- Joins a robot coupling to a sanding head and carries the tool's electrical connector.
- Datum: coupling axis, top face.
- Coupling, on top: Ø63 foot; two 6 mm dowels at y = ±25, pressed in here; four M5 screws on a 53 circle at 45°, reaching 7 mm in.
- Head, below: M6 threads on a 50 square, or four on a 35 circle at 45°. M6×8 screws with Ø9 heads, 6 high, at 8.5 N m. The coupling covers them.
- Exhaust at x = 96: Ø31.5 opening, four M3 screws on 16 × 36.
- Connector at x = 87, y = -42.5: spigot Ø22.96 × 2.5, clamped by an M20 gland from below; 2.5 mm pin 14 further toward -y.
- Head 1.4 kg at 10,000 rpm. At most 10 mm thick, and light. 300 a year.

The hidden M6 screws settle the thickness. Their heads sink 6.2 mm, 1.8 mm stays beneath them, and that makes 8 mm.

They also settle the alloy. 8.5 N m pulls about 7.1 kN on the 31.5 mm² between a 9 mm head and its 6.4 mm hole: 225 MPa, and more when wet thread lock cuts the friction. 7075-T6 takes that; 6061 would leave little or no margin.

The M5 threads stand between the two rings of Ø9.3 counterbores, with walls of 1.85 and 1.7 mm.

The plate is milled from the top in one clamping, so dowel holes and connector seat share one set-up. It is then turned over to remove the grip.

The outline is 63 mm wide at the coupling and swells into a lobe of 19 mm radius round the connector. Four windows with ribs of 3.5 and 4.5 mm between them lighten the tail. The connector's register is Ø23 × 3, so its spigot doesn't bottom.

CAD program (FreeCAD, mm):

```python
"""Tool plate."""

import math
import FreeCAD as App
import Part
from FreeCAD import Vector


def polar(radius, degrees, about=(0, 0)):
    return (about[0] + radius * math.cos(math.radians(degrees)), about[1] + radius * math.sin(math.radians(degrees)))


def corners(half_x, half_y, x=0, y=0):
    return [(x + i * half_x, y + j * half_y) for i, j in ((1, 1), (-1, 1), (-1, -1), (1, -1))]


SIDES = (1, -1)
EDGE = 0.4  # chamfer of milled edges
CLEAR = {3: 3.4, 5: 5.5, 6: 6.6}  # clearance holes
DOWEL_CIRCLE = 50  # the circle of ISO 9409-1-50, for the dowels
BOLT_CIRCLE = 53  # the M5 threads stand midway between the tool plate's inner and outer counterbores, with a wall to each
BOLTS = [polar(BOLT_CIRCLE / 2, 45 + 90 * k) for k in range(4)]
DOWELS = [(0, side * DOWEL_CIRCLE / 2) for side in SIDES]
DOWEL_D = 6
PRESS_UNDER = 0.01
PLATE_T, PLATE_W, PLATE_BACK, PLATE_CORNER = 8, 63, -31, 6
PLATE_NOSE_R, PLATE_LOBE_R, PLATE_SLANT, PLATE_WAIST_R = 20, 19, 30, 10
DUST_AT, DUST_D, DUST_RING_R = (96, 0), 31.5, 21  # passes the head's exhaust, which carries the dust seal and suits a 27 mm hose
DUST_SCREWS = corners(8, 18, *DUST_AT)
DUST_BORE_D, DUST_BORE_H = 6, 3.5
CONNECTOR_AT, CONNECTOR_RING_R = (87, -42.5), 19.5
HEAD_SCREWS = corners(25, 25)
SMALL_HEAD_CIRCLE = 35
SMALL_HEAD_SCREWS = [polar(SMALL_HEAD_CIRCLE / 2, 45 + 90 * k) for k in range(4)]
HEAD_HOLE_D, HEAD_BORE_D, HEAD_BORE_H = 6.4, 9.3, 6.2  # ISO 273 fine, for the widest seat under the small heads
WINDOW_R, WINDOW_Y, WINDOW_BACK, WINDOW_FRONT = 3, 27.3, 49.7, 82.8
TRUSS_APEX, TRUSS_ANGLE, TRUSS_RIB, TRUSS_RIM = 75.8, 35, 4.5, 3.5
SPIGOT_D = 23
REGISTER_H = 3
GLAND_HOLE_D = 20.2
CLOCK_PIN_AT = (0, -14)
CLOCK_PIN_D = 2.5


def line(start, end):
    return Part.LineSegment(Vector(*start, 0), Vector(*end, 0)).toShape()


def arc(start, middle, end):
    return Part.Arc(Vector(*start, 0), Vector(*middle, 0), Vector(*end, 0)).toShape()


def prism(wire):
    """The plate's thickness, down from z = 0."""
    return Part.Face(wire).extrude(Vector(0, 0, -PLATE_T))


def upright_edges(shape):
    return [e for e in shape.Edges if abs(e.CenterOfMass.z + PLATE_T / 2) < 1e-4]


def hole(at, diameter, depth=PLATE_T):
    return Part.makeCylinder(diameter / 2, depth, Vector(*at, -depth))


def counterbore(at, diameter, bore_d, bore_h):
    return hole(at, diameter).fuse(hole(at, bore_d, bore_h))


def plate_blank():
    half, nose, lobe = PLATE_W / 2, PLATE_NOSE_R, PLATE_LOBE_R
    corner = (DUST_AT[0], half - nose)
    # one long arc blends the corner's radius into the lobe round the connector
    dx, dy = corner[0] + nose - CONNECTOR_AT[0] - lobe, corner[1] - CONNECTOR_AT[1]
    blend = -math.degrees(2 * math.atan(dx / dy))
    blend_r = lobe + (dx**2 + dy**2) / (2 * dx)
    blend_centre = (corner[0] + nose - blend_r, corner[1])
    slant_end = polar(lobe, -90 - PLATE_SLANT, CONNECTOR_AT)
    waist = (slant_end[0] + (slant_end[1] + half) / math.tan(math.radians(PLATE_SLANT)), -half)
    nose_start, nose_end = polar(nose, 90, corner), polar(nose, 0, corner)
    lobe_start = polar(lobe, blend, CONNECTOR_AT)
    blank = prism(Part.Wire([
        line(slant_end, waist),
        line(waist, (PLATE_BACK, -half)),
        line((PLATE_BACK, -half), (PLATE_BACK, half)),
        line((PLATE_BACK, half), nose_start),
        arc(nose_start, polar(nose, 45, corner), nose_end),
        arc(nose_end, polar(blend_r, blend / 2, blend_centre), lobe_start),
        arc(lobe_start, polar(lobe, (blend - 90 - PLATE_SLANT) / 2, CONNECTOR_AT), slant_end),
    ]))
    back_edges = [e for e in upright_edges(blank) if abs(e.CenterOfMass.x - PLATE_BACK) < 1e-3]
    blank = blank.makeFillet(PLATE_CORNER, back_edges)
    waist_edges = [e for e in upright_edges(blank)
                   if math.hypot(e.CenterOfMass.x - waist[0], e.CenterOfMass.y - waist[1]) < 1e-3]
    return blank.makeFillet(PLATE_WAIST_R, waist_edges)


def plate_windows():
    slope = math.tan(math.radians(TRUSS_ANGLE))
    apex = TRUSS_APEX - TRUSS_RIB / math.sin(math.radians(TRUSS_ANGLE))
    low_y = -WINDOW_Y - TRUSS_RIM
    low_end = polar(PLATE_LOBE_R - TRUSS_RIM, -90 - PLATE_SLANT, CONNECTOR_AT)
    low_tip = low_end[0] + (low_end[1] - low_y) / math.tan(math.radians(PLATE_SLANT))
    outlines = [
        [(TRUSS_APEX - WINDOW_Y / slope, side * WINDOW_Y), (TRUSS_APEX, 0), (WINDOW_FRONT, side * 1), (WINDOW_FRONT, side * WINDOW_Y)]
        for side in SIDES
    ]
    outlines.append([(WINDOW_BACK, (apex - WINDOW_BACK) * slope), (WINDOW_BACK, (WINDOW_BACK - apex) * slope), (apex, 0)])
    outlines.append([(low_tip, low_y), low_end, (low_end[0], low_y)])
    rings = [hole(DUST_AT, 2 * DUST_RING_R), hole(CONNECTOR_AT, 2 * CONNECTOR_RING_R)]
    windows = []
    for points in outlines:
        window = prism(Part.makePolygon([Vector(*p, 0) for p in points + points[:1]]))
        for ring in rings:
            window = window.cut(ring)
        windows.append(window.makeFillet(WINDOW_R, upright_edges(window)))
    return windows


CLOCK_PIN_ON_PLATE = (CONNECTOR_AT[0] + CLOCK_PIN_AT[0], CONNECTOR_AT[1] + CLOCK_PIN_AT[1])

plate = plate_blank()
for window in plate_windows():
    plate = plate.cut(window)
plate = plate.cut(hole(DUST_AT, DUST_D))
plate = plate.cut(counterbore(CONNECTOR_AT, GLAND_HOLE_D, SPIGOT_D, REGISTER_H))
rims = [e for e in plate.Edges if min(abs(e.CenterOfMass.z), abs(e.CenterOfMass.z + PLATE_T)) < 1e-4]
plate = plate.makeChamfer(EDGE, rims)

holes = [counterbore(at, HEAD_HOLE_D, HEAD_BORE_D, HEAD_BORE_H) for at in HEAD_SCREWS + SMALL_HEAD_SCREWS]
holes += [counterbore(at, CLEAR[3], DUST_BORE_D, DUST_BORE_H) for at in DUST_SCREWS]
holes += [hole(at, 5) for at in BOLTS]
holes += [hole(at, DOWEL_D - PRESS_UNDER) for at in DOWELS]
holes.append(hole(CLOCK_PIN_ON_PLATE, CLOCK_PIN_D - PRESS_UNDER))
for cutter in holes:
    plate = plate.cut(cutter)

result = plate
Part.show(result)
```
